A flat steel arm, 15 thick and 190 wide, sticks out from the face of a 50 × 50 × 5 square tube and carries a rotating brush at its end. The arm's underside is level with the tube's underside. Its root moment reaches 160 N m, and the tube's thin wall shouldn't take that over the arm's height alone. Design the stiffener for this corner; each arm gets two, near its long edges.

From the corner where the arm's top meets the tube: the tube's face is flat up to 27 above the arm, where its 8 mm corner radius begins. The lower corner has the same radius, so only the top 7 mm of the arm's end meets flat wall. The arm is welded to the tube before the stiffeners go on, with a fillet along its top. The brush's bearing housing starts 180 out along the arm. Both neighbours are mild steel and are painted after assembly of the frame. There are two such arms per machine and 12 machines a year: 48 pieces.

The gusset's job is height. With the arm alone, the flat wall takes 160 N m over 7 mm, a couple of about 22.9 kN. With 27 mm added, the flat joint is 34 mm high and the couple falls to 4.7 kN. More height would run onto the tube's rounded corner, where the weld gap opens, so 27 is the limit.

It is a flat S235 blank, 8 mm thick, laser-cut with no further work, and it welds readily to both neighbours. Its inner corner is cut off by 8 × 8 mm in the blank's outline: a square corner would land on the fillet along the arm's top, which has legs of about 5 mm, and the gusset wouldn't seat. The cut clears that fillet by about 2 mm and leaves the joint's height of 34 mm as it is. The gusset runs 130 mm out along the arm and stops 50 mm before the bearing housing, which keeps room for a spanner.

The top edge stays level for 15 mm and then slopes down to 6 mm at the tip. The moment fades in the same direction, so the stiffness does too, and the blunt 6 mm end leaves metal to weld round where a sharp point would burn away.

The part in OpenSCAD (millimetres):

```openscad
// Arm gusset.

$fn = 96;

thickness = 8;

// Extrudes an (x, z) outline along y, centred on y = 0.
module prism_y(width) {
    rotate([90, 0, 0])
        linear_extrude(height = width, center = true)
            children();
}

// Its inner corner is cut off to clear the fillet along the arm's top.
module arm_gusset() {
    prism_y(thickness)
        polygon([[-8, 0], [0, 8], [0, 27], [-15, 27], [-130, 6], [-130, 0]]);
}

arm_gusset();
```
